Needed at 150,000 a year, this piece holds the closed end of a 17 mm air bellows on a glove's fingertip, against 12.3 N outward and 7.4 N inward, and comes off by hand for washing. With the datum 3.5 mm ahead of its rear face and heights from the cloth, the bellows' axis is 12 mm up; its 11.5 mm land ends 2.2 mm ahead, where a 14 mm collar runs on to 4.6 mm. The foot below has horns whose heads reach 5.4 mm to each side with undersides 6.2 mm up, shoulders 4.3 mm up, a 1.6 mm sole, 15 mm wide, that reaches 6 mm ahead and is tacked down at that end with 0.4 mm thread, and a stop from 2.2 to 4.6 mm ahead that is 18 mm wide up to the shoulders, and from there 14 mm wide up to 7.5 mm, hollowed under the collar.

The cap has to trap the collar, pass its thrust to the foot's stop, and still come off. Polypropylene lets the legs spring over the horns again and again, and moulding forms all of it in one shot.

An arch closes over the land. Its two legs end in hooks that catch 0.6 mm under the horns, and the toes stay 0.3 mm above the shoulders so that the hooks can pass.

Ahead of the arch is a 2.6 mm slot, closed by a 1.8 mm end wall. Collar and stop both lie in it. Outward thrust goes from the wall through the hood to the arch, which bears on the stop; suction goes the other way. Below the axis the slot is open at the sides for the wide stop, and one slide from below can form it.

The end wall has to stay clear of the snap. With its lower edge at 1.7 mm it would stand less than 0.2 mm above the sole, where the tacks' thread lies too, and the cap couldn't go down the 0.3 mm that the toes leave for the hooks. So the edge is 2.7 mm above the cloth: 1.6 mm for the sole, 0.8 mm for thread that crosses itself, and the 0.3 mm. The wall still overlaps the stop from there up to 7.5 mm, which is enough for the suction.

The outside is 17 mm, flush with the bellows' crests. The outer rim is rounded by 1.5 mm, since a fingertip brushes against things.

The model, in CadQuery:

```python
"""Tip cap."""

import math

import cadquery as cq

AXIS_H = 12  # the bellows' axis over the cloth
CREST = 17
LAND = 11.5
COLLAR = 14
CLIP_W = 7
WAIST = 14
FOOT_W, FOOT_H = 18, 4.3  # the foot's full width, and its shoulders' height over the cloth
SOLE = 1.6
THREAD = 0.4  # the tacks' thread, which crosses itself on the sole
HORN_HEAD = 5.4
HORN_Z = 6.2
CATCH = 0.6
SLACK = 0.1
SNAP_ROOM = 0.3  # under the toes and the end wall, so that the hooks can pass the horns; the soft land lifts them back
END_LAND, END_ROOM, END_FACE = 2.1, 4.7, 6.5  # the outward ends of the arch, the collar's room and the end wall, from the datum
CAP_ROUND = 1.5
DRAFT = 1


def drafted(outline, length, draft):
    """A solid from the outline along Y, narrowing by the draft angle."""
    inset = abs(length) * math.tan(math.radians(draft))
    end = outline.offset2D(-inset, "intersection")[0].moved(cq.Location((0, length, 0)))
    return cq.Workplane(obj=cq.Solid.makeLoft([outline, end], True))


def arch(diameter):
    """The arch's section: a ring over the land, on two legs whose hooks catch under the horns."""
    hook, leg, toe = HORN_HEAD - CATCH, HORN_HEAD + SLACK, FOOT_H + SNAP_ROOM
    outer_z = AXIS_H - math.sqrt((diameter / 2) ** 2 - (WAIST / 2) ** 2)
    inner_z = AXIS_H - math.sqrt((LAND / 2) ** 2 - leg**2)
    return (
        cq.Workplane("XZ", origin=(0, END_LAND, 0))
        .moveTo(-WAIST / 2, outer_z)
        .threePointArc((0, AXIS_H + diameter / 2), (WAIST / 2, outer_z))
        .lineTo(WAIST / 2, toe)
        .lineTo(leg + 0.1, toe)
        .lineTo(hook, HORN_Z - 0.5)
        .lineTo(hook, HORN_Z)
        .lineTo(leg, HORN_Z)
        .lineTo(leg, inner_z)
        .threePointArc((0, AXIS_H + LAND / 2), (-leg, inner_z))
        .lineTo(-leg, HORN_Z)
        .lineTo(-hook, HORN_Z)
        .lineTo(-hook, HORN_Z - 0.5)
        .lineTo(-leg - 0.1, toe)
        .lineTo(-WAIST / 2, toe)
        .close()
        .val()
    )


def collar_room():
    section = cq.Workplane("XZ", origin=(0, END_LAND, 0))
    depth = END_FACE - END_LAND
    room = (
        section.center(0, AXIS_H)
        .circle(COLLAR / 2 + SLACK / 2)
        .extrude(-depth)
        .union(section.center(0, AXIS_H / 2).rect(FOOT_W + 2, AXIS_H).extrude(-depth))
    )
    # the room's end leans by the draft, from END_ROOM at the collar's top
    top, slope = AXIS_H + COLLAR / 2, math.tan(math.radians(DRAFT))
    side = (
        cq.Workplane("YZ")
        .polyline([
            (END_LAND - 1, -1),
            (END_ROOM + (top + 1) * slope, -1),
            (END_ROOM - slope, top + 1),
            (END_LAND - 1, top + 1),
        ])
        .close()
        .extrude(FOOT_W, both=True)
    )
    return room.intersect(side)


diameter = CREST
edge = CAP_ROUND

sole_z = SOLE + 2 * THREAD + SNAP_ROOM
end_wall = (
    cq.Workplane("XZ", origin=(0, END_LAND, 0))
    .moveTo(-diameter / 2, sole_z)
    .lineTo(-diameter / 2, AXIS_H)
    .threePointArc((0, AXIS_H + diameter / 2), (diameter / 2, AXIS_H))
    .lineTo(diameter / 2, sole_z)
    .close()
    .val()
)

piece = (
    drafted(end_wall, END_FACE - END_LAND, DRAFT)
    .faces(">Y")
    .edges("not <Z")
    .fillet(edge)
    .cut(collar_room())
    .union(drafted(arch(diameter), -(END_LAND + CLIP_W / 2), DRAFT / 2))
)

result = piece
```
